Needed: 400 covers a year for a flat, cross-shaped tracker that an infrared camera follows during surgery. The base plate is a disc of 21 mm radius with four arms 14.5 mm wide; heights count from its face. The board on it is 1 mm thick and ends 2.4 mm inside the plate's edge. Four lamps, 7 mm in diameter, reach a height of 7 mm at radii of 43, 43.5, 44.5 and 36.5 mm, at 47, 133.5, 228 and 311.5°, and must look out. A receiver 14 mm above the centre has to see the camera's infrared pulse, yet the inside should stay hidden. Tapping screws of 2.2 mm come through the plate at a radius of 26 mm on each arm and reach a height of 5.3 mm. A light guide 2 mm thick and 3.5 mm high sits in the edge of the 47° arm: it starts 31.25 mm out from the centre, on the side towards the 133.5° arm, and runs round the end to 1.5 mm short of the arm's middle line. Everything is bonded shut, washed and sterilised by gas.

Polycarbonate that is black to the eye and clear to infrared hides the board and still lets the pulse in, so the receiver needs no window to seal. For 400 a year I mill the cover from plate on both faces; a mould would cost more than it saves.

It is 7 mm high, with side walls of 2 mm and a roof of 2.5 mm. The lamps pass through 7.1 mm holes, chamfered 0.8 mm outside to hold a bead of epoxy. Over the receiver a 9 mm pocket thins the roof to 1.2 mm, so the pulse crosses less plastic.

Four posts, 5.2 mm wide, stand down onto the board and clamp it. Their 1.7 mm pilot holes end at 5.9 mm, beyond the screws' tips and 1.1 mm short of the outside. A notch in the wall takes the light guide with 0.1 mm to spare at each end and above, which epoxy fills. The notch is 3.6 mm high, because in one of 3.5 mm, the guide's own height, a guide slightly too high would hold the cover off the plate. The upper edge is rounded by 1 mm.

The model, in FreeCAD:

```python
"""Tracker cover. Black to the eye and clear to infrared, so that the camera's pulse reaches the receiver through it."""

import math
import FreeCAD as App
import Part
from FreeCAD import Vector

DISC_R, ARM_W, ARMS = 21, 14.5, [(47, 43), (133.5, 43.5), (228, 44.5), (311.5, 36.5)]  # angle and radius of each marker
SHELL_T = 7
MARKER_D = 7
LIGHT_L = 15
LIGHT_H = 3.5
SHELL_WALL = 2
SHELL_ROOF = 2.5
TRACKER_BOARD_T = 1
TRACKER_SCREW_R = 26
RECEIVER_AT, RECEIVER_ROOM = (0, 14), (9, 1.3)  # the roof is thinned over the receiver
MARKERS = [(r * math.cos(math.radians(a)), r * math.sin(math.radians(a))) for a, r in ARMS]
TRACKER_SCREWS = [(TRACKER_SCREW_R * math.cos(math.radians(a)), TRACKER_SCREW_R * math.sin(math.radians(a))) for a, _ in ARMS]


def on_arm(angle, x, y):
    """A point given along and across the arm at an angle."""
    c, s = math.cos(math.radians(angle)), math.sin(math.radians(angle))
    return Vector(x * c - y * s, x * s + y * c, 0)


def cross_outline(inset=0):
    """The disc and its four round-ended arms, with the inner corners rounded."""
    disc, half, corner = DISC_R - inset, ARM_W / 2 - inset, 2.5 + inset
    # centre of a corner's arc, its middle, and where it meets the disc
    cy = half + corner
    cx = math.sqrt((disc + corner) ** 2 - cy ** 2)
    middle = math.atan2(cy, cx) / 2 - 0.75 * math.pi
    mx, my = cx + corner * math.cos(middle), cy + corner * math.sin(middle)
    dx, dy = cx * disc / (disc + corner), cy * disc / (disc + corner)

    edges = []
    for i, (a, r) in enumerate(ARMS):
        following = ARMS[i + 1][0] if i + 1 < len(ARMS) else ARMS[0][0] + 360
        edges += [
            Part.Arc(on_arm(a, dx, -dy), on_arm(a, mx, -my), on_arm(a, cx, -half)).toShape(),
            Part.LineSegment(on_arm(a, cx, -half), on_arm(a, r, -half)).toShape(),
            Part.Arc(on_arm(a, r, -half), on_arm(a, r + half, 0), on_arm(a, r, half)).toShape(),
            Part.LineSegment(on_arm(a, r, half), on_arm(a, cx, half)).toShape(),
            Part.Arc(on_arm(a, cx, half), on_arm(a, mx, my), on_arm(a, dx, dy)).toShape(),
            Part.Arc(on_arm(a, dx, dy), on_arm((a + following) / 2, disc, 0), on_arm(following, dx, -dy)).toShape(),
        ]
    return Part.Face(Part.Wire(edges))


def light_room(play=0):
    """The room for the light guide, along one side of the 47° arm and round part of its end."""
    angle, radius = ARMS[0]
    corner = Vector(radius - LIGHT_L + ARM_W / 2 - 4 - play, 1.5 - play, 0)
    room = Part.makeBox(2 * LIGHT_L, ARM_W, LIGHT_H + play, corner)
    return room.rotated(Vector(0, 0, 0), Vector(0, 0, 1), angle)


cover = cross_outline().extrude(Vector(0, 0, SHELL_T))
cover = cover.makeFillet(1, [e for e in cover.Edges if e.CenterOfMass.z > SHELL_T - 1e-4])
cover = cover.cut(cross_outline(SHELL_WALL).extrude(Vector(0, 0, SHELL_T - SHELL_ROOF)))
cover = cover.cut(light_room(0.1))  # play above the guide too, so that the cover sits on the plate

posts = [Part.makeCylinder(2.6, SHELL_T - SHELL_ROOF - TRACKER_BOARD_T, Vector(x, y, TRACKER_BOARD_T)) for x, y in TRACKER_SCREWS]
cover = cover.multiFuse(posts).removeSplitter()

for x, y in TRACKER_SCREWS:
    cover = cover.cut(Part.makeCylinder(1.7 / 2, 4.9, Vector(x, y, TRACKER_BOARD_T)))

marker_r, lead = (MARKER_D + 0.1) / 2, 0.8
for x, y in MARKERS:
    cover = cover.cut(Part.makeCylinder(marker_r, SHELL_ROOF, Vector(x, y, SHELL_T - SHELL_ROOF)))
    cover = cover.cut(Part.makeCone(marker_r, marker_r + lead, lead, Vector(x, y, SHELL_T - lead)))

cover = cover.cut(Part.makeCylinder(RECEIVER_ROOM[0] / 2, RECEIVER_ROOM[1], Vector(*RECEIVER_AT, SHELL_T - SHELL_ROOF)))

result = cover.removeSplitter()
Part.show(result)
```
